- Front ring of a hand-held gauge. Turning it by hand turns the dial to set zero.
- Datum: the rear edge of the case's seat; plus is forward. The seat is 57.9 mm in diameter and 4.7 mm long. A groove in it, from 2.5 to 3.7 mm and 56.2 mm at the bottom, retains the bezel.
- Dial: 57.7 mm in diameter, from 5.3 to 5.9 mm, pushed forward by a light spring. Its round tab, 1.8 mm across, is centred 28.7 mm from the axis. The scale is 52.8 mm across.
- A ring and window go in front, from 6.5 mm: 56.2 mm in diameter, 3.2 mm high at the rim and 3.9 mm at the centre.
- A lock shoe presses inward on a 60.6 mm diameter, from 0 to 1.5 mm, with up to 150 N.
- Gauge width: at most 70 mm.
- Indoor use, dusty hands; 8,000 yearly.

Nearly everything here is round and shares one axis, so the bezel is turned from extruded 6063-T6 tube, which wastes little metal. It is then polished.

It is bored from both ends to a 0.6 mm flange. The dial bears on the flange's back, and ring and window are cemented in front. Its 53.6 mm bore leaves the whole scale in view. The front edge stands 0.1 mm above the window's crest and protects it.

The 58 mm bore turns on the case with 0.1 mm play. Three M2 dog-point screws reach into the groove and hold the bezel on while it turns. They sit in the 62 mm knurled band, where the 2.0 mm wall gives about four threads.

The knurl has 168 grooves for the fingers. It starts at 1.9 mm, so the shoe always meets a plain surface. A round-ended keyway, 2 mm across, takes the dial's tab with 0.1 mm clearance.

CAD program (CadQuery, mm):

```python
"""Bezel."""

from math import cos, radians, sin
import cadquery as cq

EDGE, KNURL_DEPTH = 0.3, 0.3
SCREW_D = 2
DOG_SCREW_L = 2.5
BEZEL_BACK, BEZEL_SCREW_LEVEL, BEZEL_FRONT = 8.5, 11.7, 19
DIAL_BACK = 13.8
BEZEL_D, BEZEL_KNURL_D, BEZEL_RIBS = 60.6, 62, 168
BEZEL_OPENING = 56.4
BEZEL_CHAMFER = 0.8
LIP_CHAMFER = 0.5
BEZEL_BORE = 58
FLANGE_BORE = 53.6
FLANGE_T = 0.6
KNURL_FROM, KNURL_TO = 1.9, 6
KEY_D, KEY_R, KEY_ANGLE = 2, 28.7, 90
BEZEL_SCREW_ANGLES = (30, 150, 270)
DIAL_T = 0.6
BEZEL_L, DIAL_SEAT = BEZEL_FRONT - BEZEL_BACK, DIAL_BACK + DIAL_T - BEZEL_BACK
RING_BACK = DIAL_BACK + DIAL_T + FLANGE_T


def polar(r, angle):
    return (r * cos(radians(angle)), r * sin(radians(angle)))


def radial(angle, r, z):
    """A plane at radius r and height z that looks outward."""
    return cq.Plane(origin=(*polar(r, angle), z), xDir=(0, 0, 1), normal=(*polar(1, angle), 0))


def knurl(d, ribs, low, high, depth=KNURL_DEPTH):
    """The grooves of a straight knurl."""
    return (
        cq.Workplane("XY", origin=(0, 0, low))
        .polarArray(d / 2, 180 / ribs, 360, ribs)
        .polygon(4, 2 * depth)
        .extrude(high - low)
    )


ring_seat = RING_BACK - BEZEL_BACK
bezel = (
    cq.Workplane("XZ")
    .polyline([
        (BEZEL_BORE / 2, EDGE),
        (BEZEL_BORE / 2 + EDGE, 0),
        (BEZEL_D / 2, 0),
        (BEZEL_D / 2, KNURL_FROM),
        (BEZEL_KNURL_D / 2 - EDGE, KNURL_FROM),
        (BEZEL_KNURL_D / 2, KNURL_FROM + EDGE),
        (BEZEL_KNURL_D / 2, KNURL_TO - EDGE),
        (BEZEL_KNURL_D / 2 - EDGE, KNURL_TO),
        (BEZEL_D / 2, KNURL_TO),
        (BEZEL_D / 2, BEZEL_L - BEZEL_CHAMFER),
        (BEZEL_D / 2 - BEZEL_CHAMFER, BEZEL_L),
        (BEZEL_OPENING / 2 + LIP_CHAMFER, BEZEL_L),
        (BEZEL_OPENING / 2, BEZEL_L - LIP_CHAMFER),
        (BEZEL_OPENING / 2, ring_seat),
        (FLANGE_BORE / 2, ring_seat),
        (FLANGE_BORE / 2, DIAL_SEAT),
        (BEZEL_BORE / 2, DIAL_SEAT),
    ])
    .close()
    .revolve(360, (0, 0, 0), (0, 1, 0))
)
bezel = bezel.cut(knurl(BEZEL_KNURL_D, BEZEL_RIBS, KNURL_FROM, KNURL_TO))
bezel = bezel.cut(
    cq.Workplane("XY").center(*polar(KEY_R, KEY_ANGLE)).circle(KEY_D / 2).extrude(DIAL_SEAT)
)
for a in BEZEL_SCREW_ANGLES:
    bezel = bezel.cut(
        cq.Workplane(radial(a, BEZEL_KNURL_D / 2, BEZEL_SCREW_LEVEL - BEZEL_BACK))
        .circle(SCREW_D / 2)
        .extrude(-DOG_SCREW_L)
    )

result = bezel
```
